Each finger of a robot's claw is carried by two parallel links so that it stays straight. This is the one without drive.

- The driven link has its pins 50.8 mm apart; this one must match. Pins are 4 mm.
- Its rear end turns between two plates 12.7 mm apart. A spring coil, 7.2 mm across, shares that pin and fills the space from 1.1 mm above mid-height upwards. The spring's leg must push this link sideways 3.6 mm off its centreline, with about 2 N.
- Its front end turns in a slot in the finger, 9.9 mm high there. The slot's front wall is 5.2 mm ahead of the pin.
- It swings from 10° to 82° from straight ahead, and must itself stop against that wall at 82°.
- Loads when the motor stalls: 210 N along it, with an 80 mm object at the finger tips, and 110 N on the stop.
- 40,000 a year.

The link is a bar 9.6 mm wide and 9.2 mm high, which leaves 0.3 mm above and below in the finger's slot. Both faces are pocketed to a 2 mm web with 1.2 mm rims, so the wall stays thin for moulding. At least 28 mm² is left, and 210 N gives 7.5 MPa in plain tension. That smallest section is beside the coil's cut, where the upper rims are missing. The hub takes the pull low on its pin, up to 1.5 mm below the section's centre, and this bending adds up to 19 MPa at the lower rims' edge. Moist PA6 yields at about 40 MPa, so at 26 MPa plain PA6 is enough.

For the stop, the bar swells to a 13 mm disc centred 9.5 mm behind the finger pin. At 82° the disc's edge reaches 5.2 mm ahead of the pin and meets the slot's wall. The rim is 2.9 mm thick there, for the 110 N.

At the rear, everything higher than 1 mm above mid-height is cut away for the coil. Below, a hub reaches down to 0.15 mm from the lower plate. The spring's leg lies in the upper pocket and pushes on the inside of its rim, 3.6 mm off centre.

Pin holes are 4.2 mm. Two more ringed holes follow the 12.7 mm grid. The mould parts at mid-height, and the gate is at the end that the finger covers.

CAD program (FreeCAD, mm):

```python
"""Idler link."""

from math import radians, tan
import FreeCAD as App
import Part
from FreeCAD import Vector

PITCH = 12.7
DRAFT = 1
GEAR_WEB = 2
PLATE_GAP = PITCH
PIN_HOLE = 4.2
LINK_L, LINK_W, LINK_H, LINK_RIM = 4 * PITCH, 9.6, 9.2, 1.2
LINK_HUB, LINK_HUB_D, LINK_RING = PLATE_GAP - 0.3, 8.4, 7.8
STOP_D, STOP_AT = 13, 9.5  # the idler link's stop, from its finger pin


def boss(d, z0, z1, taper=0, x=0):
    """A round boss or hole at x from z0, where it is d across, to z1; taper narrows it on the way."""
    far = d - 2 * abs(z1 - z0) * tan(radians(taper))
    base, axis = Vector(x, 0, z0), Vector(0, 0, 1 if z1 > z0 else -1)
    if taper:
        return Part.makeCone(d / 2, far / 2, abs(z1 - z0), base, axis)
    return Part.makeCylinder(d / 2, abs(z1 - z0), base, axis)


def slot(r, z):
    """The outline of the bar at height z, with ends of radius r around the end holes."""
    a, b = Vector(LINK_L, -r, z), Vector(LINK_L, r, z)
    c, d = Vector(0, r, z), Vector(0, -r, z)
    return Part.Wire([
        Part.Arc(a, Vector(LINK_L + r, 0, z), b).toShape(),
        Part.LineSegment(b, c).toShape(),
        Part.Arc(c, Vector(-r, 0, z), d).toShape(),
        Part.LineSegment(d, a).toShape(),
    ])


def rectangle(x0, x1, y, z):
    """A rectangle at height z from x0 to x1, reaching y to each side."""
    return Part.makePolygon([
        Vector(x0, -y, z), Vector(x1, -y, z), Vector(x1, y, z), Vector(x0, y, z), Vector(x0, -y, z),
    ])


def link_bar(rings, start, stop=False):
    """The ribbed bar of a link along +x, pocketed on both faces from start, with rings for the holes at multiples of PITCH."""
    top, floor = LINK_H / 2, GEAR_WEB / 2
    inset = top * tan(radians(DRAFT))
    half = Part.makeLoft([slot(LINK_W / 2, 0), slot(LINK_W / 2 - inset, top)], True, True)
    if stop:  # meets the front of the finger's slot when the claw is wide open
        half = half.fuse(boss(STOP_D, 0, top, DRAFT, LINK_L - STOP_AT)).removeSplitter()

    inset = (top - floor) * tan(radians(DRAFT))
    y = LINK_W / 2 - LINK_RIM
    pocket = Part.makeLoft([
        rectangle(start, LINK_L, y, top),
        rectangle(start + inset, LINK_L - inset, y - inset, floor),
    ], True, True)
    # the rings widen towards the floor of the pocket
    pocket = pocket.cut([boss(LINK_RING, top, floor, -DRAFT, x)
                         for x in [k * PITCH for k in rings] + [LINK_L]])
    half = half.cut(pocket)
    return half.fuse(half.mirror(Vector(0, 0, 0), Vector(0, 0, 1))).removeSplitter()


def link_holes(rings):
    return [boss(PIN_HOLE, -LINK_HUB, LINK_HUB, x=x)
            for x in [0, LINK_L] + [k * PITCH for k in rings]]


rings = (2, 3)
part = link_bar(rings, 5, stop=True)
# room for the spring's coil
part = part.cut(Part.makeBox(12, 2 * LINK_W, LINK_H, Vector(-6, -LINK_W, GEAR_WEB / 2)))
part = part.fuse(boss(LINK_HUB_D, 0, -LINK_HUB / 2, DRAFT)).removeSplitter()
part = part.cut(link_holes(rings))

result = part.removeSplitter()
Part.show(result)
```
